Spacers hold the two 4 mm plates of a switchgear mechanism 120 mm apart and fix them to a steel rail 12 mm thick, tapped M8, directly behind the rear plate; one design is to serve all 3,960 places a year. Measured back from the front plate's rear face, some spacers also anchor the hook of a tension spring of 5.6 mm wire at 27 mm, pulling sideways with up to 1.26 kN. Others take in their front end the M8 stud of a post that is loaded sideways with 1.6 kN, 44 mm ahead of the datum; all work indoors.

The post is the worst case. It bends the front end with 1,610 x 44 = 71 N m, of which 57 N m are left at the spring groove. On its 14 mm core that is 32 x 57,000 / (π x 14³) = 210 MPa, about half the yield of drawn bar, even if the plates only hold the pillar sideways.

At this number the part should come off a lathe complete, so I use free-cutting hexagon bar of 17 mm, zinc plated. The rear 76 mm keep the hexagon for a spanner. The front 44 mm are turned to 16 mm, with a groove 6 mm wide for the spring's hook. Every pillar gets the groove, so there is only one to stock.

The rear stud, M8 and 14 mm long, passes the plate and fills 10 mm of the rail. Its shoulder clamps the plate. The front has an M8 thread 16 mm deep, which ends before the groove.

The model, in FreeCAD:

```python
"""Pillar. Y runs back along its axis; the front plate's rear face is at y = 84."""

import FreeCAD as App
import Part
from FreeCAD import Vector
from math import cos, radians, sin, tan

PITCH = {5: 0.8, 6: 1, 8: 1.25, 10: 1.5, 12: 1.75, 16: 2, 20: 1.5}
TANK_FRONT = 220
RAIL_T = 12
PLATE_T, FRONT_PLATE = 4, 80
BACK_PLATE = TANK_FRONT - RAIL_T - PLATE_T
INSIDE = FRONT_PLATE + PLATE_T
OPENING_Y = 111
PILLAR_D = 16
HOOK_GROOVE = (OPENING_Y - 3, OPENING_Y + 3)
PILLAR_AF, PILLAR_HEX, PILLAR_STUD, PILLAR_THREAD = 17, 128, (8, BACK_PLATE + PLATE_T + 10, BACK_PLATE), (8, INSIDE, INSIDE + 16)


def hexagon(af, start, end, turn=0):
    """A hexagonal bar along Y."""
    r = af / 2 / cos(radians(30))
    angles = [radians(turn + 60 * i) for i in range(6)]
    points = [Vector(r * cos(a), start, r * sin(a)) for a in angles]
    face = Part.Face(Part.makePolygon(points + points[:1]))
    return face.extrude(Vector(0, end - start, 0))


def turned(profile):
    """Revolves a profile of (radius, place along the axis) about Y."""
    points = [Vector(radius, y, 0) for radius, y in profile]
    face = Part.Face(Part.makePolygon(points + points[:1]))
    return face.revolve(Vector(0, 0, 0), Vector(0, 1, 0), 360)


def stud(d, tip, shoulder):
    """The profile of a threaded end: chamfer, thread, and a relief of two pitches."""
    pitch, way = PITCH[d], 1 if shoulder > tip else -1
    deep, relief = round(0.7 * pitch, 1), shoulder - way * 2 * pitch
    return [(d / 2 - deep, tip), (d / 2, tip + way * deep), (d / 2, relief), (d / 2 - deep, relief), (d / 2 - deep, shoulder)]


def tapped_hole(d, mouth, end):
    """A blind thread on the axis, drilled three pitches deeper."""
    pitch, way = PITCH[d], 1 if end > mouth else -1
    core, floor = round(d - pitch, 1) / 2, end + way * 3 * pitch
    return turned([(0, mouth), (d / 2, mouth), (d / 2, end), (core, end), (core, floor), (0, floor + way * core / tan(radians(59)))])


def hook_groove(d):
    """Seats a hook of the opening spring."""
    start, end = HOOK_GROOVE
    return [(d / 2, start), (d / 2 - 1, start), (d / 2 - 1, end), (d / 2, end)]


def make_pillar():
    """Its round end can take a hook of the opening spring."""
    r = PILLAR_D / 2
    round_end = turned([(0, INSIDE), (r - 0.5, INSIDE), (r, INSIDE + 1), *hook_groove(PILLAR_D), (r, PILLAR_HEX), (0, PILLAR_HEX)])
    hex_bar = hexagon(PILLAR_AF, PILLAR_HEX, BACK_PLATE, 30)
    threaded_end = turned([(0, PILLAR_STUD[1]), *stud(*PILLAR_STUD), (0, BACK_PLATE)])
    part = round_end.multiFuse([hex_bar, threaded_end])
    return part.cut(tapped_hole(*PILLAR_THREAD)).removeSplitter()


result = make_pillar()
Part.show(result)
```
